The inner stage of a telescopic robot arm is a hollow aluminium profile with air tubes and sensor leads inside. Its upper end is open, and dust and dropped screws must not fall in. Please close it.

From the profile's centre: the end face is 50 x 35 mm with 2 mm corners, and four M5 threads, 16 mm deep, lie at ±9 mm along the long side and ±13 mm along the short one. Tubes and leads enter through the side wall lower down, so nothing needs to pass the end. A toothed belt runs 3 mm from one of the 35 mm wide sides. The stage starts and stops hard on every cycle, in oil mist. No other load. 200 a year.

With the belt only 3 mm away, nothing may fold over the sides or stick out. The cap is therefore a flat plate with exactly the profile's outline, 50 x 35 mm with 2 mm corners.

It carries no load, so 2 mm DC01 sheet is enough to stay flat under four M5 screws. A push-in plastic plug would need a tool, and it could work loose as the stage jerks; the threads are there anyway. The 5.5 mm holes leave half a millimetre of play to line the edges up by eye.

It is laser-cut with no bend, small enough to be deburred in the drum, and painted.

The model, in build123d:

```python
"""Stage cap."""

from itertools import product as every
from build123d import *

UP = Rot(0, 0, 0)


def pair(half, middle=0):
    return (middle - half, middle + half)


def seats(way, xs, ys, zs):
    """A pattern of hole mouths or screw seats, each with its z axis pointing out of the face."""
    return [Pos(*spot) * way for spot in every(*(v if isinstance(v, tuple) else (v,) for v in (xs, ys, zs)))]


def under(pattern, depth):
    return [seat * Pos(0, 0, -depth) for seat in pattern]


CLEAR = {3: 3.4, 4: 4.5, 5: 5.5, 6: 6.6, 8: 9, 16: 17.5}
SHEET = 2
INNER_W = 50
INNER_D = 35
INNER_L = 914
INNER_PORT = (9, 13)
INNER_PORTS = seats(UP, pair(INNER_PORT[0]), pair(INNER_PORT[1]), INNER_L)
CUT = Mode.SUBTRACT
HANGING = (Align.CENTER, Align.CENTER, Align.MAX)


def rounded(us, vs, radius):
    with BuildSketch() as sketch:
        with Locations((sum(us) / 2, sum(vs) / 2)):
            RectangleRounded(us[1] - us[0], vs[1] - vs[0], radius)
    return sketch.sketch


def prism(sketch, axis, span, mode=Mode.ADD):
    """Extrudes a sketch in (y, z), (x, z) or (x, y) over a span of the axis X, Y or Z."""
    plane, way = {"X": (Plane.YZ, Vector(1, 0, 0)), "Y": (Plane.XZ, Vector(0, 1, 0)), "Z": (Plane.XY, Vector(0, 0, 1))}[axis]
    extrude(Pos(way * span[0]) * (plane * sketch), amount=span[1] - span[0], dir=way, mode=mode)


def drill(pattern, diameter, depth):
    with Locations(*pattern):
        Cylinder(diameter / 2, depth, align=HANGING, mode=CUT)


with BuildPart() as cap:
    prism(rounded(pair(INNER_W / 2), pair(INNER_D / 2), 2), "Z", (0, SHEET))
    drill(under(INNER_PORTS, INNER_L - SHEET), CLEAR[5], SHEET)

result = cap.part
```
